- Lies between a drone's metal frame and the soft battery strapped beneath it. It must stop the battery sliding and keep it off the metal edges.
- Datum: frame centre, y along the craft.
- Frame members above: two rails at x = ±12.75, 2.5 mm wide; two braces at y = ±12.75, 2 mm wide; one cross member at y = 28, 2.5 mm wide, with a seat 3 mm wide and 7 mm long at its middle; a 4.6 mm screw boss wherever a rail crosses a brace, and from each boss a wing 2 mm wide that runs outward over the battery's edge.
- The pad is glued to the frame's underside, and stays there when the battery is changed.
- Battery: 31 x 62 mm, centred.
- A 15 mm strap at y = 0 passes round battery and rails; at the pad's level its inside is 15.2 mm from the centre line.
- At most 1.5 mm of height is free between frame and battery.
- The craft must stay light. 100 a year, indoor use.

Only the metal above the battery needs covering, so the pad is a ladder and not a full sheet. Its outline is 29 x 60 mm. The 3 mm side rims span x = 11.5 to 14.5 and cover the whole width of each rail. Two 3 mm rungs overlap the braces by 0.5 mm a side, and the rear rim covers all but 0.25 mm of the cross member's width at y = 28. The ends of its middle seat stay bare, and so do the edges of the screw bosses and the wings beyond x = 14.5, but the pad holds the pack 1 mm below them all.

The outside edge stops at 14.5 mm, so the strap at 15.2 passes without dragging on it.

EPDM sheet grips the battery's wrapper and yields under the strap. At 1 mm it keeps the pack off the metal and leaves 0.5 mm of the height in hand.

The piece is flat and of one thickness, so a laser cuts it from sheet. A die would have to be paid for by only 100 pieces a year.

The model, in CadQuery:

```python
"""Battery pad. A ladder that covers the rails and braces over the pack: it grips the pack and keeps it off the metal."""

import cadquery as cq

STACK_HOLES = 25.5
RAIL_X = STACK_HOLES / 2
BRACE_W = 2
PAD = (29, 60, 1)
PAD_RIM = 3

window = (
    cq.Workplane("XY")
    .rect(PAD[0] - 2 * PAD_RIM, PAD[1] - 2 * PAD_RIM)
    .extrude(PAD[2])
    .edges("|Z")
    .fillet(2)
)
braces = (
    cq.Workplane("XY")
    .pushPoints([(0, RAIL_X), (0, -RAIL_X)])
    .rect(PAD[0], BRACE_W + 1)
    .extrude(PAD[2])
)

pad = (
    cq.Workplane("XY")
    .rect(PAD[0], PAD[1])
    .extrude(PAD[2])
    .edges("|Z")
    .fillet(2)
    .cut(window)
    .union(braces)
)

result = pad
```
